A rubber track has two rows of guide horns inside. On its upper run, between the rollers, something must keep it from wandering sideways. Each robot has four such places. All radii are from the fixed axle's centre.

- Axle: 16 mm diameter between two plates that stand 80 mm apart.
- Horns: inner faces 12 mm each side of the middle, tips at radius 25 mm.
- Steel bars cross the track between the rows, and come in to radius 38 mm.
- Side force: up to 140 N, one track's own weight, with the robot tipped on a bank.
- It turns when a horn rubs it, at track speeds up to 2.4 m/s.
- Wet grit and ice, without grease.
- Eight a year.

The disc must reach past the horn tips but stay off the crossbars. A radius of 33 mm overlaps the horns by 8 mm and clears the bars by 5 mm. It is 20 mm wide in a 24 mm space, so the track has 2 mm to wander each way before it touches. The rim is bevelled, 5 mm down and 3 mm across, so that a horn coming in off-centre slides in.

I turn it in one piece from acetal rod, which runs on steel without grease and soaks up very little water. A 24 mm hub on each side brings the length to 79 mm. The plates then keep it in the middle with 1 mm of play, and no rings or spacers are needed.

The bore is 16.27 mm, a stock drill size, so it needs no reaming and leaves room for a little grit. The slim hub stays well inside the horn tips.

CAD program (build123d, mm):

```python
"""Guide spool."""

from build123d import *

LEAD = 0.5  # lead-in chamfers
SPOOL_D, SPOOL_W, SPOOL_EDGE, SPOOL_HUB_D, SPOOL_BORE = 66, 20, (5, 3), 24, 16.27  # runs between the rows of horns; a 41/64" drill
FRAME_IN, ARM_IN = 40, 30.6


def outline(points, corner=0):
    """A sketch through the points, with rounded corners."""
    area = sum(a[0] * b[1] - a[1] * b[0] for a, b in zip(points, points[1:] + points[:1]))
    with BuildSketch() as sketch:
        Polygon(*(points if area > 0 else points[::-1]), align=None)
        if corner:
            fillet(sketch.vertices(), corner)
    return sketch.sketch


SPOOLS = {"Guide spool": 2 * FRAME_IN - 1, "Front guide spool": 2 * ARM_IN - 1}  # overall


def spool_section(name):
    length, r, hub = SPOOLS[name], SPOOL_D / 2, SPOOL_HUB_D / 2
    face = (length - SPOOL_W) / 2
    half = [(SPOOL_BORE / 2, 0), (hub - LEAD, 0), (hub, LEAD), (hub, face), (r - SPOOL_EDGE[0], face), (r, face + SPOOL_EDGE[1])]
    return half + [(radius, length - z) for radius, z in half[::-1]]


name = "Guide spool"
profile = spool_section(name)

with BuildPart() as piece:
    revolve(Plane.XZ * outline(profile), Axis.Z)

result = piece.part
```
